Two 2 mm hub plates of a quadcopter are bolted together with a gap of 32 mm, and this piece keeps them apart at a bolt. Take the bolt's axis and the lower plate's top face as datum. An M4 bolt comes down through a 4.5 mm hole in the upper plate and a 6.6 mm hole in the lower one, into a leg socket that lies flat against the lower plate's underside. It is tightened to about 3 kN. A 25 mm arm tube passes alongside, its axis 18 mm from the bolt's and halfway up the gap. The piece goes in before the upper plate and the bolt, and must stay in place on its own until they arrive. It sees vibration and some damp. Quantity: 240 a year.

A plain tube would slide about until the bolt came, so I turn a short spigot on its lower end. At 6.4 mm it drops into the 6.6 mm hole, and at 1.8 mm long it stops short of the leg socket, so the shoulder carries the load and not the spigot.

The body is 8 mm across and 32 mm long, with a 4.5 mm bore for the bolt. That leaves 1.5 mm to the arm tube. The shoulder bears on a ring from 6.6 to 8 mm, 16 mm², so 3 kN presses at about 190 MPa. 6061-T6 takes that, though with no great reserve. The spigot's end has a 0.3 mm chamfer to find the hole.

The model, in build123d:

```python
"""Hub spacer."""

from build123d import *

PLATE_GAP = 32
SPACER_D, SPACER_SPIGOT = 8, (6.4, 1.8)
CLEAR = {2.5: 2.9, 3: 3.4, 4: 4.5, 6: 6.6}


def turned(points):
    """A piece turned about z from its half section (r, z)."""
    with BuildPart() as part:
        with BuildSketch(Plane.XZ):
            Polygon(*points, align=None)
        revolve(axis=Axis.Z)
    return part.part


hole, spigot, low = CLEAR[4] / 2, SPACER_SPIGOT[0] / 2, -SPACER_SPIGOT[1]

result = turned([(hole, low), (spigot - 0.3, low), (spigot, low + 0.3), (spigot, 0), (SPACER_D / 2, 0), (SPACER_D / 2, PLATE_GAP), (hole, PLATE_GAP)])
```
